The lower end of a pretreatment cartridge in a water purifier. Water sinks through a bed of granules, turns round in this end and climbs a central riser.
- Datum: the tube's lower end. The tube is PP pipe, 80 mm outside and 70 mm bore.
- Pressure: 6 bar. No glue may touch the water.
- A screen, 69 mm across and 2 mm thick, carries the bed. Its underside lies 5 mm inside the tube.
- The riser is 10 mm across and ends 2 mm inside the tube.
- The cartridge stands upright in a round pocket, 80.0 mm wide at the foot and 80.6 mm at its rim, 22 mm higher. The foot is 22 mm below the datum.
- The pocket has two keys, 2.2 mm wide and 8 mm high, at its edge. Seen from above, anticlockwise from the right, they are at 112.5° and 337.5°. The neighbouring pocket has them at 112.5° and 22.5°, and the cartridge must not seat there.
- The cap, which is welded to the tube's upper end before this base goes on, has its inlet 24 mm off the axis. In the pocket the inlet must point left, at 180°.
- 2,000 a year.

Six bar on a 70 mm bore pushes this end off with 2.3 kN. A flat 4 mm disc would see about 0.75 × 0.6 × 35²/4² = 34 MPa, too much for PP. As a dome with about 42 mm radius the same 4 mm carries 0.6 × 42/(2 × 4) = 3 MPa.

PP is chosen because the tube is PP, so the two can be spin-welded without glue. A 5 mm spigot centres the base in the bore, and a flange covers the tube's 5 mm edge. Only the flange's inner 3 mm is welded. The weld there sees 2,300/688 = 3.3 MPa, less than the 0.6 × 75/(2 × 5) = 4.5 MPa round the tube's own wall. It lies level with the pocket's rim, where only (80.6 − 80)/2 = 0.3 mm is free all round. On a plain flange the weld's bead would have to be turned off flush with the tube, or the cartridge would not seat. So the flange's outer 2 mm is a trap: a groove 1.3 mm wide and 1.5 mm deep, behind a 0.7 mm lip. The weld ring stands 0.5 mm proud and melts into the tube. That presses out 3 × 0.5 = 1.5 mm² of bead, seen in section, and the groove, 1.25 mm wide on average, holds 1.25 × 1.5 = 1.9 mm². The welder must stop at that depth, where the lip is still 0.2 mm short of the tube.

Six ribs inside the dome end level with the spigot and carry the screen. They stop nearly 11 mm from the axis, so water flows between them to the riser.

A dome cannot stand, so a skirt round it reaches 1 mm further down. Two notches in it, 4 mm wide and 9 mm deep, pass over the keys. They are 135° apart and the neighbour's keys 90°, so no turn makes the base fit there. The notches open at the foot and need no slide in the mould. They also fix the cartridge's turn, so the weld must stop with the notches at 112.5° and 337.5° when the cap's inlet is at 180°, all seen from above. That takes a spin welder with a servo drive, as one that runs down freely stops anywhere.

The model, in CadQuery:

```python
"""Cartridge base."""

import math
import cadquery as cq

CARTRIDGE_D = 80
CARTRIDGE_WALL = 5
END_H = 22
END_WALL = 4
SPIGOT = 5
WELD_R, MELT = 38, 0.5  # the flange's weld ring stands proud by what melts into the tube
TRAP_R, TRAP_DEPTH, LIP_GAP = 39.3, 1.5, 0.2  # a groove round it takes the bead; its lip stays clear of the tube
CODES, CODE_H = [(67.5, 202.5), (67.5, 157.5)], 8  # each base has notches at its own angles, for the keys of its pocket
BORE = CARTRIDGE_D - 2 * CARTRIDGE_WALL


def slope(degrees):
    return math.tan(math.radians(degrees))


def spun(*outline):
    """An outline of (r, z), turned about z."""
    return cq.Workplane("XZ").polyline(outline).close().revolve(360, (0, 0, 0), (0, 1, 0))


def rib(r, angle, thick, wide, long):
    """A flat rib or tab with draft, down from the top; it is thick along the radius."""
    return (
        cq.Workplane(cq.Plane((0, 0, END_H), (1, 0, 0), (0, 0, -1)))
        .center(r, 0)
        .rect(thick, wide)
        .extrude(long, taper=0.8)
        .rotate((0, 0, 0), (0, 0, 1), angle)
    )


def end_dome(inset=0):
    """From the tube's end face."""
    r = BORE / 2 + 1 - 0.85 * inset
    top, rim = END_H - 1 - inset, 3 - inset
    low = -SPIGOT - inset if inset else 0
    # the arc is level at the top, so its chord falls at half the angle of the arc
    half = math.atan2(top - rim, r)
    radius = r / math.sin(2 * half)
    middle = (radius * math.sin(half), top - radius * (1 - math.cos(half)))
    return (
        cq.Workplane("XZ")
        .moveTo(0, top)
        .threePointArc(middle, (r, rim))
        .lineTo(r + inset * slope(2), low)
        .lineTo(0, low)
        .close()
        .revolve(360, (0, 0, 0), (0, 1, 0))
    )


def cartridge_end():
    """A dome for 6 bar, with a flange whose inner ring is welded, a spigot that centres it, and six ribs that carry a screen."""
    r = BORE / 2 - 0.02
    cavity = end_dome(END_WALL)
    for k in range(6):
        cavity = cavity.cut(rib(22, 90 + 60 * k, 23, 2.2, END_H + SPIGOT))
    flange = spun((0, -SPIGOT), (r - 0.1, -SPIGOT), (r, -MELT), (WELD_R, -MELT), (WELD_R + 0.05, TRAP_DEPTH), (TRAP_R - 0.05, TRAP_DEPTH),
                  (TRAP_R, LIP_GAP), (CARTRIDGE_D / 2, LIP_GAP), (CARTRIDGE_D / 2 - 0.1, 3), (0, 3))
    return end_dome().union(flange).cut(cavity)


def make_cartridge_base(code=CODES[0]):
    """Upside down, from the tube's end; it stands on a skirt with two notches."""
    r = CARTRIDGE_D / 2 - 0.1
    base = cartridge_end().union(spun((r - 2.4, 3), (r, 3), (r - 0.25, END_H), (r - 2.15, END_H)))
    for a in code:
        base = base.cut(rib(r - 1, a, 5, 4, CODE_H + 1))
    return base


result = make_cartridge_base()
```
